One plate carries the three wheels of a robot's track, outboard of it; both sides use the same plate, 24 a year. Positions are (y rearward, z up from ground), mm.

- Drive housing: axis (148, 50); M5 from inboard at 90, 210, 330° on a 42 circle. A 20 mm shaft passes through.
- Top housing: axis (24, 110); M5 at 30, 150, 210, 330°.
- Motor spacers: M5 at y 127 and 169, z 50 and 78.
- Front wheel's carrier: tongue 8 × 32, centred (−79, 70), sliding 5 forward and 10 back under 15 mm washers. Jack: M4 at y −35, z 62 and 78.
- Tray: M4 at y −125, −35, 75, 185, z 103.
- Cover: M4 at y −135, −95, 125, 185, z 127, and at the front end, y −172.5, z 108. Its skirt is open from y −6 to 54, up to z 139.
- Rear panel: M4 at the end, y 208, z 98 and 120.

Worst load: front wheel, 240 N rearward, 37.5 outboard. Leave the lower track run open.

All three wheel positions come from one laser-cut plate, so the wheels stay in line without adjustment. It is 6061-T6, which takes threads well, drilled and tapped after cutting.

The end screws set the thickness. An M4 thread in the edge of a 6 mm plate leaves 1 mm on each side. Strength is no issue: the front wheel's 240 N, acting 40 mm from the plate's middle, gives 240 × 40 / 436 = 22 MPa across the slot.

The plate ends at z 83 between two ears, which leaves the lower run open. The front ear carries a slot 47 × 8.4 mm: the 32 mm tongue plus 15 mm of travel. The rear ear reaches down to z 31 behind the drive housing. The ears' corners are rounded to 8 mm.

The shaft holes are 22 mm, 1 mm clear around the drive's shaft. A 59 mm wide crest on the top edge shuts the cover's opening. Every cross hole goes through and the end threads lie mid-thickness, so one shape fits both sides.

CAD program (CadQuery, mm):

```python
"""Side plate."""

import math
import cadquery as cq

THREAD_PITCH = {3: 0.5, 4: 0.7, 5: 0.8, 8: 1.25}
CLEARANCE = {3: 3.4, 4: 4.5, 5: 5.5, 8: 8.5}
PITCH = 12.7
LUG_HEIGHT = 7
TEETH = 18
PITCH_R = PITCH / 2 / math.sin(math.pi / TEETH)
SLAT_WEB = 2
RIB_H = 4.5
AXLE_Z = PITCH_R + LUG_HEIGHT + SLAT_WEB + RIB_H
IDLER_Y, DRIVE_Y, TOP_Y, TOP_Z = -144, 148, 24, 110
AXLES = {"idler": (IDLER_Y, AXLE_Z), "top wheel": (TOP_Y, TOP_Z), "drive": (DRIVE_Y, AXLE_Z)}
HOUSING_SCREWS = {"top wheel": (30, 150), "drive": (90, 210, 330)}  # the holes that take screws, in degrees upward from the rear
FLANGE_SCREWS = (210, 330)  # the top wheel's lower pair goes through the tray too
NOSE_Y = -174
HULL_L = 400
BELLY_Z = 86
TAIL_Y = NOSE_Y + HULL_L
SKIN = 1.5
SHEET = 2
NOSE_SCREW_Z = 108
SKIRT_SCREW_Z = 127
SKIRT_SCREWS_Y = (-135, -95, 125, 185)
SKIRT_GAP = 60
PLATE_T = 6
PLATE_TOP, PLATE_WAIST_Z, PLATE_CORNER, PLATE_KEEL_R = 135, 83, 3, 8  # between its two ears the plate ends at the belly, and leaves the ground run open
CREST_Z, CREST_W = 139, SKIRT_GAP - 1  # the crest shuts the skirt's gap
RECESS = 16  # the rear panel lies this far inside the tail, so that a wall meets the hull before switch or fuse
PLATE_FRONT, PLATE_REAR = NOSE_Y + SKIN, TAIL_Y - RECESS - SHEET
RAIL_EAR, RAIL_EAR_Z = (-106, -22), 54  # the front ear carries the idler's slide, behind the lamp plate
KEEL_W, KEEL_Z, EAR_FLARE = 48, 31, 30  # the rear ear carries the drive
SHAFT_HOLE, EDGE_TAP_DEPTH, EDGE_DRILL_DEPTH = 22, 11, 14
TRAY_SCREW_Z = 103
TRAY_SCREWS_Y = (-125, -35, 75, 185)
PANEL_SCREWS_Z = (98, 120)
HOUSING_PCD = 42
TAKE_UP, SLACKEN = 5, 10  # travel each way; the take-up covers 1 % of chain wear
RAIL_Y = 20
RAIL_SCREWS = (55, 75)
GUIDE_W = 8.4
TONGUE_X, TONGUE_L = sum(RAIL_SCREWS) / 2, 32
JACK_X = 109
JACK_SCREWS = 16
MOTOR_HOLES = (42, 28)


def grid(centre, size):
    """The four corners of a hole pattern."""
    return [(centre[0] + i * size[0] / 2, centre[1] + j * size[1] / 2) for i in (-1, 1) for j in (-1, 1)]


def at_angles(radius, angles):
    return [(radius * math.cos(math.radians(a)), radius * math.sin(math.radians(a))) for a in angles]


def drill_point(d, angle=118):
    return d / 2 / math.tan(math.radians(angle / 2))


def tapped_blind(d, tap_depth, drill_depth):
    """Half section of a blind tapped hole, as (radius, depth)."""
    core = d - THREAD_PITCH[d]
    return [(d / 2, 0), (d / 2, tap_depth), (core / 2, tap_depth), (core / 2, drill_depth), (0, drill_depth + drill_point(core))]


PLATE_TAPS = ([(y, TRAY_SCREW_Z) for y in TRAY_SCREWS_Y] + [(y, SKIRT_SCREW_Z) for y in SKIRT_SCREWS_Y]
              + [(IDLER_Y + JACK_X, AXLE_Z + RAIL_Y + k * JACK_SCREWS / 2) for k in (-1, 1)])  # M4, as (y, z)
MOTOR_POINTS = grid((0, MOTOR_HOLES[1] / 2), MOTOR_HOLES)
MOTOR_TAPS = [(DRIVE_Y + x, AXLE_Z + y) for x, y in MOTOR_POINTS]  # M5, as (y, z)
PLATE_EDGE_TAPS = [((0, PLATE_FRONT, NOSE_SCREW_Z), (0, 1, 0))] + [((0, PLATE_REAR, z), (0, -1, 0)) for z in PANEL_SCREWS_Z]


def bolt_points(wheel, angles):
    """Holes of a wheel's housing, as (y, z)."""
    return [(AXLES[wheel][0] + y, AXLES[wheel][1] + z) for y, z in at_angles(HOUSING_PCD / 2, angles)]


def side_plate():
    """The plate as cut, in (y, z)."""
    flare, (front, rear), keel = math.tan(math.radians(EAR_FLARE)), RAIL_EAR, DRIVE_Y - KEEL_W / 2
    side = cq.Workplane("YZ", origin=(-PLATE_T / 2, 0, 0))
    crest = (
        side.moveTo(TOP_Y, (PLATE_TOP + CREST_Z) / 2)
        .rect(CREST_W, CREST_Z - PLATE_TOP)
        .extrude(PLATE_T)
    )
    plate = (
        cq.Workplane("YZ", origin=(-PLATE_T / 2, 0, 0))
        .polyline([
            (PLATE_FRONT, PLATE_TOP), (PLATE_FRONT, BELLY_Z), (front, BELLY_Z), (front, RAIL_EAR_Z), (rear, RAIL_EAR_Z),
            (rear + (PLATE_WAIST_Z - RAIL_EAR_Z) * flare, PLATE_WAIST_Z),
            (keel - (PLATE_WAIST_Z - KEEL_Z) * flare, PLATE_WAIST_Z), (keel, KEEL_Z), (keel + KEEL_W, KEEL_Z),
            (PLATE_REAR, BELLY_Z), (PLATE_REAR, PLATE_TOP),
        ])
        .close()
        .extrude(PLATE_T)
        .edges("|X")
        .filter(lambda e: PLATE_FRONT + 1 < e.Center().y < PLATE_REAR - 1)
        .fillet(PLATE_KEEL_R)
        .faces("<Y")
        .edges(">Z")
        .fillet(PLATE_CORNER)
        .union(crest)
    )
    for name, angles in HOUSING_SCREWS.items():
        plate = plate.pushPoints([AXLES[name]]).circle(SHAFT_HOLE / 2).cutThruAll()
        plate = plate.pushPoints(bolt_points(name, angles)).circle(CLEARANCE[5] / 2).cutThruAll()
    return (
        plate.pushPoints(bolt_points("top wheel", FLANGE_SCREWS))
        .circle(CLEARANCE[5] / 2)
        .cutThruAll()
        .pushPoints([(IDLER_Y + TONGUE_X + (SLACKEN - TAKE_UP) / 2, AXLE_Z + RAIL_Y)])  # guides the axle carrier
        .slot2D(TONGUE_L + TAKE_UP + SLACKEN, GUIDE_W)
        .cutThruAll()
    )


edge_hole = (
    cq.Workplane("XZ")
    .polyline([(0, 0), *tapped_blind(4, EDGE_TAP_DEPTH, EDGE_DRILL_DEPTH)])
    .close()
    .revolve(360, (0, 0, 0), (0, 1, 0))
)

plate = side_plate()
for points, d in ((PLATE_TAPS, 4), (MOTOR_TAPS, 5)):
    plate = plate.pushPoints(points).circle(d / 2).cutThruAll()
for at, way in PLATE_EDGE_TAPS:
    place = cq.Plane(origin=at, xDir=(1, 0, 0), normal=way).location
    plate = plate.cut(cq.Workplane(obj=edge_hole.val().moved(place)))

result = plate
```
